Design the head that joins one bolt-cutter handle to its jaw and to the opposite handle. Quantity: 50,000 a year.

The datum is the centre pin, with x toward the grips and the tool shut.

- Centre pin: 9.85 mm diameter. The opposite handle holds it in a 12.4 mm slot, between cheeks of 10 mm radius; the slot bottom is 11 mm behind the pin.
- Jaw pin at (-7, 30.5): 11.4 mm diameter at the front, 7.9 mm at the back. Between them turns a jaw eye, 12 mm thick and 9 mm in radius, its centre up to 0.5 mm off that axis.
- Handle tube: starts at (64, 30), splayed 4.2° outward. Its flat oval bore is 21 x 16 mm before it is squeezed on.

The handles open by 120° and must stop against each other on y = 0 when shut. The jaw pushes back with 11 kN. The hand gives 750 N, 350 mm along the tube. It works outdoors.

Forging in 23MnB4 gives fork, tongue and tube seat in one piece. It hardens in oil and is painted, with the pivots masked.

The tongue is 12.1 mm thick, 0.15 mm clear on each side of its slot. It is thinned out to a radius of 12.5 mm round the pin, so the 10 mm cheeks swing freely. The fork is 22 mm wide outside with a 12.4 mm slot. That slot's bottom is 11 mm from the jaw pin and slants 35°; square to x, it would cut the tongue away.

The spigot is 19.6 x 14.6 mm, so the tube slides on with 0.7 mm a side. At its root, 750 N x 350 mm over 614 mm³ gives about 430 MPa, eased by a 2 mm radius. It is 75 mm long, with hollows that a dimple in the tube can lock into.

A lug 54.5 mm behind the pin has its stop face machined on y = 0. The web is recessed to 14 mm to save weight.

The model, in FreeCAD:

```python
"""Male head, front up. The origin is on the centre line, 97 mm ahead of the centre pin; z = 0 is the middle plane."""

from math import asin, atan2, copysign, cos, hypot, pi, radians, sin, tan
import FreeCAD as App
import Part
from FreeCAD import Vector

TAIL_X, TAIL_Y = 90, 30.5  # tail bolts
CENTRE_X = 97  # centre rivet, about 7 short of dead centre
PIN_D = 10
FRONT_D, BACK_D = 11.5, 8  # reamed holes in the cheeks for a tail bolt
DRAFT, EDGE_R, ROOT_R = 6, 1.5, 3
RAMP = 35  # walls of recesses, from upright
FORK_T, WEB_T, SLOT_W, TONGUE_T = 22, 14, 12.4, 12.1
BOSS_R, LUG_X, LUG_R = 10, 151.5, 3.5
ROOT, SPLAY = (161, 30), 4.2  # where the tube starts, and its angle to the centre line
ON_TUBE = App.Placement(Vector(*ROOT, 0), App.Rotation(Vector(0, 0, 1), SPLAY))
COLLAR = [(p.x, p.y, 3) for p in (ON_TUBE.multVec(Vector(-3, y, 0)) for y in (-9.5, 9.5))]
HEAD_ARCS = [(CENTRE_X, 0, BOSS_R), (118.5, 0, -11), (134.5, 1, -13), (LUG_X, 1.5, LUG_R), (161.5, 10, -6), *COLLAR,
             (118, 158, -120), (TAIL_X, TAIL_Y, BOSS_R), (84, 13, -8)]
MALE_RECESS = [(80, -12, 8), (170, -12, 8), (170, 0, 8), (162, 23, -6), (145, 48, 8), (131, 48, 8), (93, 36, -20), (80, 8, 8)]
SLOT_DEPTH = 11  # from a pin to the bottom of its slot
MALE_SLOT_ANGLE = -35  # the way from the tail bolt to that bottom
TONGUE_R = 12.5  # the tongue is thinned this far round the rivet
SPIGOT_L, SPIGOT_END_R, SPIGOT_ROOT_R = 75, 5, 2
DIMPLE_X, DIMPLE_R, DIMPLE_DEPTH = 55, 6, 1.5  # in the tube's back; it locks into a hollow of the spigot
OVAL_W = 24
OVAL_H = 19
OVAL_WALL = 2.2
FAR = 100  # reach of cuts that run out of a piece

ORIGIN = Vector(0, 0, 0)
UP = Vector(0, 0, 1)


def outline(arcs):
    """The closed wire round arcs that are joined by their common tangents."""
    ways = []
    for (x0, y0, r0), (x1, y1, r1) in zip(arcs, arcs[1:] + arcs[:1]):
        ways.append(atan2(y1 - y0, x1 - x0) + asin((r0 - r1) / hypot(x1 - x0, y1 - y0)))
    points = []
    for (x, y, r), way, way_out in zip(arcs, ways[-1:] + ways[:-1], ways):
        turn = (way_out - way) % copysign(2 * pi, r)  # a negative radius turns right
        points.append([Vector(x + r * sin(a), y - r * cos(a), 0) for a in (way, way + turn / 2, way + turn)])
    edges = []
    for (_, _, leave), (start, middle, end) in zip(points, points[1:] + points[:1]):
        edges.append(Part.LineSegment(leave, start).toShape())
        edges.append(Part.Arc(start, middle, end).toShape())
    return Part.Wire(edges)


def drafted(arcs, height, taper):
    """A solid that stands on the outline round arcs, with its sides leaning in."""
    inset = height * tan(radians(taper))
    top = outline([(x, y, r - inset) for x, y, r in arcs]).translated(UP * height)
    return Part.makeLoft([outline(arcs), top], True, True)


def recess(arcs, depth, radius):
    """A hollow below z = 0, with sloping walls and a rounded foot."""
    hollow = drafted(arcs, depth, RAMP)
    foot = [e for e in hollow.Edges if e.CenterOfMass.z > depth - 0.001]
    return hollow.makeFillet(radius, foot).mirror(ORIGIN, UP)


def crest(half):
    """The edges where the drafted sides of a half forging meet its top."""
    edges = []
    for f in half.Faces:
        u0, u1, v0, v1 = f.ParameterRange
        if abs(f.normalAt((u0 + u1) / 2, (v0 + v1) / 2).z - sin(radians(DRAFT))) < 0.01:
            edges += f.Edges
    return [e for e in edges if e.CenterOfMass.z > 0.1 and sum(e.isSame(other) for other in edges) == 1]


def dimple(radius):
    """A ball about the centre of the dent in the tube's back."""
    ball = Part.makeSphere(radius)
    # poles along the tube, seam away from it
    ball.Placement = App.Placement(
        Vector(DIMPLE_X, 0, DIMPLE_DEPTH - OVAL_H / 2 - DIMPLE_R), App.Rotation(Vector(0, 1, 0), 90)
    )
    return ball


def head_forging():
    hollow = dimple(DIMPLE_R + OVAL_WALL)
    end_r = OVAL_H / 2 - OVAL_WALL
    end_y = (OVAL_W - OVAL_H) / 2
    spigot = Part.Face(outline([(-end_y, 0, end_r), (end_y, 0, end_r)])).extrude(UP * (SPIGOT_L + 4))
    # x to y, y to z, z to x
    spigot.Placement = App.Placement(Vector(-4, 0, 0), App.Rotation(Vector(1, 1, 1), 120))
    spigot = spigot.makeFillet(SPIGOT_END_R, [e for e in spigot.Edges if e.CenterOfMass.x > SPIGOT_L - 0.001])
    spigot = spigot.cut(hollow).cut(hollow.rotated(ORIGIN, Vector(1, 0, 0), 180))
    spigot.Placement = ON_TUBE.multiply(spigot.Placement)

    half = drafted(HEAD_ARCS, FORK_T / 2, DRAFT)
    half = half.cut(recess(MALE_RECESS, (FORK_T - WEB_T) / 2, ROOT_R).translated(Vector(0, 0, FORK_T / 2)))
    rim = crest(half)
    top = [e for e in half.Edges if e.CenterOfMass.z > FORK_T / 2 - 0.001]
    half = half.makeFillet(EDGE_R, [e for e in top if not any(e.isSame(other) for other in rim)])
    half = half.makeFillet(EDGE_R, crest(half))

    # the spigot's root lies wholly within this box
    x, y = ROOT
    root = App.BoundBox(x - 2, y - 10.5, -8.5, x + 2, y + 10.5, 8.5)
    forging = half.fuse(half.mirror(ORIGIN, UP)).fuse(spigot)
    return forging.makeFillet(SPIGOT_ROOT_R, [e for e in forging.Edges if root.isInside(e.BoundBox)])


# the stop face
stop = Part.makeBox(4 * LUG_R, FAR, FAR, Vector(LUG_X - 2 * LUG_R, -FAR, -FAR / 2))

slot = Part.makeBox(FAR, FAR, SLOT_W, Vector(SLOT_DEPTH - FAR, -FAR / 2, -SLOT_W / 2))
slot.rotate(ORIGIN, UP, MALE_SLOT_ANGLE)
slot.translate(Vector(TAIL_X, TAIL_Y, 0))

cheek = Part.makeCylinder(TONGUE_R, FORK_T, Vector(CENTRE_X, 0, TONGUE_T / 2))

head = head_forging().cut(stop).cut(slot).cut(cheek).cut(cheek.mirror(ORIGIN, UP))

front_hole = Part.makeCylinder(FRONT_D / 2, FORK_T, Vector(TAIL_X, TAIL_Y, 0))
back_hole = Part.makeCylinder(BACK_D / 2, 2 * FORK_T, Vector(TAIL_X, TAIL_Y, -FORK_T))
pin_hole = Part.makeCylinder(PIN_D / 2, 2 * FORK_T, Vector(CENTRE_X, 0, -FORK_T))

result = head.cut(front_hole).cut(back_hole).cut(pin_hole)
Part.show(result)
```
